On the left wall of a breaker's cover sits a small sheet-metal box over the current transformers' terminals. It needs a top that keeps rain off its seams.

- The box is a U of 1.5 mm stainless 304, 152 mm from front to back. It stands 70 mm out from a foam gasket on the cover's wall. The roof closes its open top.
- The roof's inner edge presses into that gasket together with the box. The foam reaches 4.5 mm past the box at front, rear and top.
- In the front wall a sealed screw's head comes up to 21 mm below the top; it must stay free for a screwdriver.
- IP65, outdoors, with frost.
- Hands reach round the box when it is taken off for service.
- 3,000 a year.

Rain that runs over a flat top creeps back under its edge and stands on the weld. So the roof overhangs the box, and its front, rear and outward edges are bent down as drip edges.

These edges hang 2.25 mm clear of the box's walls and reach 8 mm below its top, so water drops off before it meets the seam. They end 13 mm above the screw's head. The outward edge needs its bend as much as the other two: under a plain edge, 3 mm past the box, water creeps back too, and stands on the longest seam, 152 mm. The blank is notched at the two outer corners, where the edges meet on a mitre. A weld closes each corner, for through an open notch water would still reach the ends of that seam.

Over the bends it measures 159.5 mm, or 3.75 mm past the box at front and rear. The foam reaches 4.5 mm, so the roof's whole inner edge still lands on it. Outward the roof also passes the box by 3.75 mm, and stands 73.75 mm out from the gasket.

It is laser-cut from 1.5 mm stainless 304, as thick as the box it is welded to, and bent three times; 3,000 a year don't call for a press tool. The drip edges hide the seam from outside, so the roof is welded to the box from inside, through the box's open side. The piece is small enough to be tumbled, which takes the sharpness off its edges. Its corners are welded and ground flush first.

CAD program (build123d, mm):

```python
"""Side box roof."""

import math
from build123d import *

def polar(radius, angle, centre=(0, 0)):
    return (centre[0] + radius * math.cos(math.radians(angle)), centre[1] + radius * math.sin(math.radians(angle)))


def heading(a, b):
    return math.degrees(math.atan2(b[1] - a[1], b[0] - a[0]))


BOX_OUT = 70
BOX_LONG = 152
BOX_T = 1.5
BOX_EAVE = 3


def outline(*corners, mode=Mode.ADD):
    """A polygon in the open sketch; a corner (x, y, r) is rounded to r."""
    points, path = [Vector(c[0], c[1]) for c in corners], []
    for k, corner in enumerate(corners):
        here = points[k]
        if len(corner) < 3 or not corner[2]:
            path.append([here])
            continue
        back, on = (points[k - 1] - here).normalized(), (points[(k + 1) % len(points)] - here).normalized()
        half = math.radians(back.get_angle(on)) / 2
        leg, sag = corner[2] / math.tan(half), corner[2] / math.sin(half) - corner[2]
        path.append([here + back * leg, here + (back + on).normalized() * sag, here + on * leg])
    edges = []
    for run, following in zip(path, path[1:] + path[:1]):
        if len(run) == 3:
            edges.append(Edge.make_three_point_arc(*run))
        if (following[0] - run[-1]).length > 1e-6:
            edges.append(Edge.make_line(run[-1], following[0]))
    add(Face(Wire(edges)), mode=mode)


def bent_strip(line, thickness, radius):
    """The section of a strip bent along its middle line, in the open sketch."""
    left, right = [], []
    for k, point in enumerate(line):
        before = heading(line[k - 1], point) if k else heading(point, line[1])
        turn = (heading(point, line[k + 1]) - before + 180) % 360 - 180 if k < len(line) - 1 else 0
        reach = thickness / 2 / math.cos(math.radians(turn / 2))
        left.append((*polar(reach, before + turn / 2 + 90, point), turn and radius + thickness * (turn < 0)))
        right.append((*polar(reach, before + turn / 2 - 90, point), turn and radius + thickness * (turn > 0)))
    outline(*right, *reversed(left))


# The outward edge's share of the plan: it ends on a mitre at each outer corner, and reaches past the sheet
with BuildSketch() as mitre:
    outline((-BOX_OUT - 9, -9), (-BOX_OUT, 0), (-BOX_OUT, BOX_LONG), (-BOX_OUT - 9, BOX_LONG + 9))

with BuildPart() as outward:
    with BuildSketch(Plane.XZ):
        bent_strip([(-BOX_OUT - BOX_EAVE, -8), (-BOX_OUT - BOX_EAVE, BOX_T / 2), (0, BOX_T / 2)], BOX_T, BOX_T)
    extrude(amount=2 * BOX_LONG, both=True)
    extrude(mitre.sketch, amount=9, both=True, mode=Mode.INTERSECT)

with BuildPart() as part:
    with BuildSketch(Plane.YZ):
        bent_strip([(-BOX_EAVE, -8), (-BOX_EAVE, BOX_T / 2), (BOX_LONG + BOX_EAVE, BOX_T / 2), (BOX_LONG + BOX_EAVE, -8)], BOX_T, BOX_T)
    extrude(amount=-BOX_OUT - 2 * BOX_EAVE)
    extrude(mitre.sketch, amount=9, both=True, mode=Mode.SUBTRACT)
    add(outward.part)  # the blank is notched at these corners; they are drawn welded shut and ground flush

result = part.part
```
